- Carries the tilt drive of a small camera up one arm, from the motor's pinion to the gear on the camera's head.
- Datum: the motor's axis. The idler's fixed steel pin, 3.00 mm thick, is 18.0 mm above it, and the head's axis 43.8 mm above it.
- Pinion: brass, 17 teeth. Head gear: brass, 43 teeth. Both are module 0.6, 20 degrees and 3.5 mm wide.
- The arm leaves 4.2 mm between a steel plate and the cover, and a round space of 28.2 mm about the pin.
- Peak torque at the head gear is 0.1 N m, at up to 70 degrees a second, back and forth.
- No oiling after assembly; the camera works indoors near people, so it should be quiet.
- Five a year.

The pin's place settles the teeth: 2 × 18.0 / 0.6 - 17 = 43. With the head gear's 43 that gives centres of 25.8 mm, which is the distance left.

Between two brass gears, and on a dry steel pin, I choose acetal. It runs quietly without oil and needs no bush. The tooth force is 0.1 N m / 12.9 mm = 7.8 N, about 10 MPa in the teeth. Both gears push the idler the same way, so the pin takes some 16 N, or 1.5 MPa on the bore.

It is turned from rod, reamed to 3.03 mm for a free fit, and hobbed. The 3.5 mm width matches its mates and leaves 0.7 mm of end play in the arm, so plate and cover keep it in place with no clip. The tips measure 27 mm, 0.6 mm clear all round.

The model, in CadQuery:

```python
"""Idler. The origin is on the pin's axis, 18 mm above the motor's, at the gear's face next to the steel plate; z runs toward the cover."""

import math
import cadquery as cq


def sin(degrees):
    return math.sin(math.radians(degrees))


def cos(degrees):
    return math.cos(math.radians(degrees))


def tan(degrees):
    return math.tan(math.radians(degrees))


def polar(r, degrees):
    return r * cos(degrees), r * sin(degrees)


FINE_MODULE = 0.6
IDLER_TEETH = 43
FINE_W = 3.5
FINE_BACKLASH = 0.05
IDLER_PIN = 3


def spur(module, teeth, backlash, z0, z1):
    """Involute teeth of 20 degrees, the first on +x."""
    pitch = module * teeth / 2
    base, tip, root = pitch * cos(20), pitch + module, pitch - 1.25 * module

    def half_tooth(r):
        roll = math.acos(min(base / r, 1))
        return math.degrees((math.pi * module / 2 - backlash) / (2 * pitch) + tan(20) - math.radians(20) - math.tan(roll) + roll)

    start = max(base, root + 0.3 * module)
    radii = [start + (tip - start) * f for f in (0, 0.15, 0.4, 0.7, 1)]
    foot = half_tooth(start) + math.degrees(0.2 * module / root)
    step = 360 / teeth
    profile = cq.Workplane("XY", origin=(0, 0, z0)).moveTo(*polar(root, -foot))
    for middle in (k * step for k in range(teeth)):
        rising = [polar(r, middle - half_tooth(r)) for r in radii]
        falling = [polar(r, middle + half_tooth(r)) for r in reversed(radii)]
        profile = (
            profile.lineTo(*rising[0])
            .spline(rising[1:], includeCurrent=True)
            .threePointArc(polar(tip, middle), falling[0])
            .spline(falling[1:], includeCurrent=True)
            .lineTo(*polar(root, middle + foot))
            .threePointArc(polar(root, middle + step / 2), polar(root, middle + step - foot))
        )
    return profile.close().extrude(z1 - z0)


IDLER_BORE = IDLER_PIN + 0.03

idler = (
    spur(FINE_MODULE, IDLER_TEETH, FINE_BACKLASH, 0, FINE_W)
    .faces(">Z")
    .workplane(origin=(0, 0, 0))
    .hole(IDLER_BORE)
)

result = idler
```
